Hydraulic rams raise the cutting header and the unloading tube of a harvester. Each end that this pin serves is a ram eye between two steel lugs.

- Lugs: outer faces 80 mm apart, 8 or 10 mm thick, holes 20.3 mm.
- Ram eyes: bore 20.1 mm, 59 mm wide between the 10 mm lugs and 63 mm wide between the 8 mm ones.
- Worst load: 31.4 kN across the pin, when the header is blocked and its ram pushes at relief pressure. In normal lifting it is 18.7 kN.
- The eye swings slowly through less than 60°.
- The pin goes in from one side and must come out in the field with hand tools. A standard retaining ring for a 20 mm shaft is to be used.
- Mud, water and fertiliser dust.
- Quantity: 400 a year.

The bores fix a 20 mm shank. I turn the pin from 42CrMo4 bar, hardened and tempered to a tensile strength of 900 to 1000 MPa and a yield point of at least 650 MPa, and zinc it against the wet. I go no harder, because above 1000 MPa zinc plating can make the steel brittle. A head of 28 x 5 mm stops it on one side. On the other, a groove 19 mm in diameter and 1.3 mm wide takes the ring, starting 0.3 mm outside the lug so that the ring goes on without force. The pin is 91 mm long overall.

Shear is easy: 31.4 kN over two sections of 314 mm² is 50 MPa. Bending decides. If the 59 mm eye bears evenly, the moment is F/8 x (59 + 2 x 10 + 4 x 0.5). That gives 189 N m and 240 MPa at 18.7 kN, but 318 N m and 405 MPa at relief pressure, above the 305 MPa at which normalised C45 may yield.

A stiff eye that fills the gap to 0.5 mm a side should carry more of the load at its ends and lower that figure. By how much, I have no figure, so I can't count on it: in normalised C45 the pin would miss the worst load, with a stress a third above yield. Hence the 42CrMo4: its 650 MPa is 1.6 times the 405 MPa, in the 20 mm that the bores allow. A test at relief pressure still has to prove that no pin stays bent.

The model, in CadQuery:

```python
"""Ram pin 80, of 42CrMo4 hardened and tempered to 900 to 1000 MPa, zinc plated."""

import cadquery as cq

PIN_D = 20


def stepped(start, *steps, lead=1):
    """A shaft along z: each step is (diameter, where it ends); both ends have a lead-in."""
    profile, z = [], start
    for d, end in steps:
        profile += [(d / 2, z), (d / 2, end)]
        z = end
    first, last = profile[0][0], profile[-1][0]
    return (
        cq.Workplane("XZ")
        .polyline([(0, start), (first - lead, start), (first, start + lead), *profile[1:-1], (last, z - lead), (last - lead, z), (0, z)])
        .close()
        .revolve(360, (0, 0), (0, 1))
    )


def make_ram_pin(grip):
    half = grip / 2
    return stepped(-half - 6, (PIN_D, -half - 1.6), (19, -half - 0.3), (PIN_D, half), (28, half + 5))


result = make_ram_pin(80)
```
